A refrigerator's handle bar turns two levers, and each lever drives a pusher along the door's edge to break the seal. Design the mount for one lever and pusher; 6,000 a year.

Datum: the door's free front corner, level with the lever's middle. "Out" is in front of the door, "in" is from the edge toward the hinge, "back" is toward the cabinet, 55 mm back.

- Lever: 33.8 high, on a 4 x 40 mm pin, 14 out and 11.5 in. It turns 28 degrees and needs a stop at both ends; at rest its heel lies about 4 out.
- Pusher: 14 high, 4 thick, slides 6.3 back along the edge face, 0.3 clear of it.
- Its return spring, 4 mm outside, ends 28 back.
- M4 threads in the door's front: 14 in, 12.5 above and below the middle.
- Room beside the door: 10.

Worst case is a 200 N pull on a locked door: 100 N per lever, with arms of 40 and 13 mm. Hands and ethanol touch it.

Pulling a locked door loads the pin with 100 N from the hand and 100 x 40 / 13 = 308 N from the pusher, 408 N in all. That calls for a strong plastic: PA6 with 30% glass, moulded.

Two cheeks, 2.8 mm thick at the root and 34.4 apart, hold the pin. Draft leaves them 2.5 mm thick at the pin, so bearing pressure is 408 / (2 x 2.5 x 4) = 20 MPa. The screws pass through two 4 mm feet on the door's front. Their line is only 2.5 mm from the pin's, so they carry almost pure tension, about 200 N each. The same feet stop the lever at rest and at full pull.

A 2.5 mm plate covers the pusher along the door's edge and stands only 7 mm out. Ribs 14.4 mm apart guide the 14 mm pusher, and a small block at 28 mm seats the spring. Pin and screw holes run across the mould's opening direction, so they are drilled in a jig.

The part in CadQuery (millimetres):

```python
"""Handle base. x runs along the door's edge toward the cabinet, y up, z into the door."""

import cadquery as cq

SIDES = (-1, 1)
DRAFT = 1
PIN_SEAT = 3.95
HANDLE_H = 40
PIVOT = (11.5, -14)
BACKING_HOLE = 12.5
BASE_SCREWS = [(14, s * BACKING_HOLE) for s in SIDES]
SPRING_Y = (2, 28)


def block(w, d, h, at=(0, 0, 0), draft=DRAFT):
    """A drafted block that stands on at and narrows away from it."""
    return cq.Workplane("XY", origin=at).rect(w, d).extrude(h, taper=draft)


base = cq.Workplane("XY", origin=(-30, 0, -7)).box(78, HANDLE_H, 2.5, centered=(False, True, False))
base = base.union(block(3, 4, 4.2, (SPRING_Y[1] + 1.5, 0, -4.5)))  # the spring's seat
for s in SIDES:
    base = base.union(block(30, 2.8, 30.5, (-15, s * 18.6, -4.5), draft=0.5))  # cheek
    base = base.union(block(4, 12.8, 30.5, (-2, s * 13.6, -4.5), draft=0.5))  # foot, on the door's front
    for y, w in ((18.6, 2.8), (8.2, 2)):  # edge, pusher's guide
        base = base.union(block(50, w, 4.5, (23, s * y, -4.5), draft=0.5))

screws = (
    cq.Workplane("YZ", origin=(-4.5, 0, 0))
    .pushPoints([(y, u) for u, y in BASE_SCREWS])
    .circle(4.5 / 2)
    .extrude(5)
)
pin = (
    cq.Workplane("XZ", origin=(PIVOT[1], HANDLE_H / 2, PIVOT[0]))
    .circle(PIN_SEAT / 2)
    .extrude(HANDLE_H)
)

result = base.cut(screws).cut(pin)
```
